A placement head holds a small gripper by this piece, which also forms its vacuum chamber. Datum: centre of the mounting face; Y along the locating holes, Z away from the head.

- Head: disc 32 × 1.9 mm; central port 1.8; two 3 H7 holes 24.5 apart; through notch 2 wide, 2.2 deep, corners R0.55, 45° from Y; recessed code field 3.2 × 4.4 at (−9.2, 0.5)
- Piston: 13.97 mm, no ring; stops with its rim at Z 1.6
- Spring: 5.5 mm outside, seated at Z 1.2
- Chamber floor: 13.94 mm pilot to Z 8.9, shoulder at Z 9.6; beyond it, flats that run along X, 6.96 apart in Y, set the angle
- Two M1.6 screws at (±8.7, 0) reach 2.6 mm past the shoulder
- Nothing beyond Z 12
- 60 kPa vacuum; static drains to the head
- 500 a year

Mounting face and chamber in one piece need no sealed joint, so I turn both from 6061 and mill the rest. With no piston ring, the bore itself must seal and wear well: 14 H6, hard anodised and honed, with a 14.3 mm groove at the bottom where the hone runs out.

The hub is oval. Across Y it is 16.4 mm, leaving a 1.2 mm wall. Along X it reaches 10.8 mm from the axis, which gives solid ends for the screws. The threads stay 0.9 mm clear of the bore and are 3.4 mm deep for 2.6 mm of screw.

A 7 mm channel across the hub takes the floor's flats with 0.04 mm of play. The hub ends at Z 10.4, so the channel is 0.8 mm deep. Its edges and the bore's mouth are chamfered to lead the parts in. The code field is sunk 0.3 mm. Anodising is masked at the locating holes and mating faces for the static path.

The part in CadQuery (millimetres):

```python
"""Disc. Mounting disc and vacuum cylinder in one. Origin in the middle of the mounting face."""

import math

import cadquery as cq

DISC_D, DISC_T, DISC_EDGE = 32, 1.9, 0.1
PORT_D = 1.8
LOCATOR_D, LOCATOR_PITCH = 3, 24.5
NOTCH_W, NOTCH_DEPTH, NOTCH_R, NOTCH_ANGLE = 2, 2.2, 0.55, 45
CODE_W, CODE_H, CODE_R, CODE_XY = 3.2, 4.4, 0.6, (-9.2, 0.5)
CODE_DEPTH, LOCATOR_SINK = 0.3, 4.2  # the countersinks are on the back
HUB_AT, HUB_R, HUB_END_R, BORE_D = 10.4, 8.2, 2, 14
LAND_AT, SEAT_AT = 1.6, 1.2  # the piston's stop and the spring's seat
RUNOUT_D, RUNOUT_L = 14.3, 0.8  # the hone runs out here
CHANNEL_AT, CHANNEL_W, CHANNEL_EDGE = 9.6, 7, 0.2  # the floor's flats key into it and clock the jaws to the locating holes
HUB_THREAD, HUB_DRILL = 3.4, 4.2
SCREW_D = 1.6
SCREW_CORE = 1.25
LEAD_IN = 0.3
POST_X = 8.7
SPRING_SEAT_D = 5.7


def both(x=0, y=0):
    return [(x, y), (-x, -y)]


def at(z):
    return cq.Workplane("XY", origin=(0, 0, z))


def hub_outline():
    side = HUB_R * math.sqrt(0.5)
    end = HUB_END_R * math.sqrt(0.5)
    end_x = (HUB_R - HUB_END_R) * math.sqrt(2)
    return (
        cq.Workplane("XY")
        .moveTo(side, side)
        .threePointArc((0, HUB_R), (-side, side))
        .lineTo(-end_x - end, end)
        .threePointArc((-end_x - HUB_END_R, 0), (-end_x - end, -end))
        .lineTo(-side, -side)
        .threePointArc((0, -HUB_R), (side, -side))
        .lineTo(end_x + end, -end)
        .threePointArc((end_x + HUB_END_R, 0), (end_x + end, end))
        .close()
    )


disc = (
    cq.Workplane("XY")
    .circle(DISC_D / 2)
    .extrude(DISC_T)
    .edges("%CIRCLE")
    .chamfer(DISC_EDGE)
    .union(hub_outline().extrude(HUB_AT))
)
disc = (
    disc.copyWorkplane(at(HUB_AT))
    .pushPoints([(0, 0)])
    .cskHole(BORE_D, BORE_D + 2 * LEAD_IN, 90, depth=HUB_AT - LAND_AT)
    .cut(at(LAND_AT).circle(RUNOUT_D / 2).extrude(RUNOUT_L))
    .cut(at(SEAT_AT).circle(SPRING_SEAT_D / 2).extrude(LAND_AT - SEAT_AT))
    .cut(at(0).circle(PORT_D / 2).extrude(HUB_AT))
)

wall = CHANNEL_W / 2
channel = (
    cq.Workplane("YZ")
    .polyline([
        (-wall, CHANNEL_AT),
        (wall, CHANNEL_AT),
        (wall, HUB_AT - CHANNEL_EDGE),
        (wall + CHANNEL_EDGE, HUB_AT),
        (-wall - CHANNEL_EDGE, HUB_AT),
        (-wall, HUB_AT - CHANNEL_EDGE),
    ])
    .close()
    .extrude(DISC_D / 2, both=True)
)
disc = disc.cut(channel)

disc = (
    disc.copyWorkplane(at(CHANNEL_AT))
    .pushPoints(both(POST_X))
    .hole(SCREW_D, HUB_THREAD)
    .pushPoints(both(POST_X))
    .hole(SCREW_CORE, HUB_DRILL)
)
disc = (
    disc.copyWorkplane(at(DISC_T))
    .pushPoints(both(y=LOCATOR_PITCH / 2))
    .cskHole(LOCATOR_D, LOCATOR_SINK, 90, depth=DISC_T)
)

notch = (
    cq.Workplane("XY")
    .center(DISC_D / 2, 0)
    .rect(2 * NOTCH_DEPTH, NOTCH_W)
    .extrude(DISC_T)
    .edges("|Z")
    .fillet(NOTCH_R)
    .rotate((0, 0, 0), (0, 0, 1), NOTCH_ANGLE)
)
code = (
    cq.Workplane("XY")
    .center(*CODE_XY)
    .rect(CODE_W, CODE_H)
    .extrude(CODE_DEPTH)
    .edges("|Z")
    .fillet(CODE_R)
)

result = disc.cut(notch).cut(code)
```
